Motors and legs of a spraying drone are held on 30 mm carbon tubes by split clamps, and this is one half of such a clamp. Measured from the tube's axis, its flat back must seat a plate or bracket at 19.5 mm, and two M3 screws pass square to that seat, 18.5 mm either side of the axis, through an opposite half that stops 0.4 mm short of the axis. In a hard landing a half presses on the tube with about 1 kN. At the legs a neighbouring block stands 4 mm along the tube from the clamp's mid-plane, on one side. It works wet with crop spray, and 4,800 are needed a year.

At 4,800 a year one simple shape should serve every place, so the half is a plain profile of constant thickness. Outline and bore are milled from 6061-T6 in one set-up, the screw holes are drilled in a jig, and the piece is anodised.

The half stops 0.4 mm short of the tube's axis. With its partner that leaves a 0.8 mm gap, so the screws squeeze the tube before the halves can meet. Thickness along the tube is 6 mm, which leaves 1 mm to the neighbouring block; 1 kN over 6 x 30 mm is under 6 MPa on the carbon. The back is 4.5 mm thick behind the bore.

A width of 44 mm puts 1.8 mm of metal outside each 3.4 mm hole, the same as between hole and bore. The bore's edges at the split have 0.5 mm chamfers, so that no sharp corner bites into the tube.

The part in CadQuery (millimetres):

```python
"""Ring clamp. Half a clamp round the Z axis; its screws run along Y."""

import cadquery as cq

CLEAR = {3: 3.4, 4: 4.5, 6: 6.4}  # clearance holes for M3, M4 and M6
TUBE_D = 30
CLAMP_Z, CLAMP_GAP = 19.5, 0.4
RING_W, RING_T, RING_BOLT = 44, 6, 18.5


def clamp_side(width):
    return (
        cq.Sketch()
        .push([(0, (CLAMP_Z + CLAMP_GAP) / 2)])
        .rect(width, CLAMP_Z - CLAMP_GAP)
        .reset()
        .vertices()
        .fillet(1)
        .reset()
        .circle(TUBE_D / 2, mode="s")
        .vertices(cq.selectors.BoxSelector((-TUBE_D / 2, 0, -1), (TUBE_D / 2, 1, 1)))
        .chamfer(0.5)
        .reset()
    )


clamp = cq.Workplane("XY").placeSketch(clamp_side(RING_W)).extrude(RING_T / 2, both=True)
screws = (
    cq.Workplane("XZ")
    .pushPoints([(-RING_BOLT, 0), (RING_BOLT, 0)])
    .circle(CLEAR[3] / 2)
    .extrude(-CLAMP_Z)
)

result = clamp.cut(screws)
```
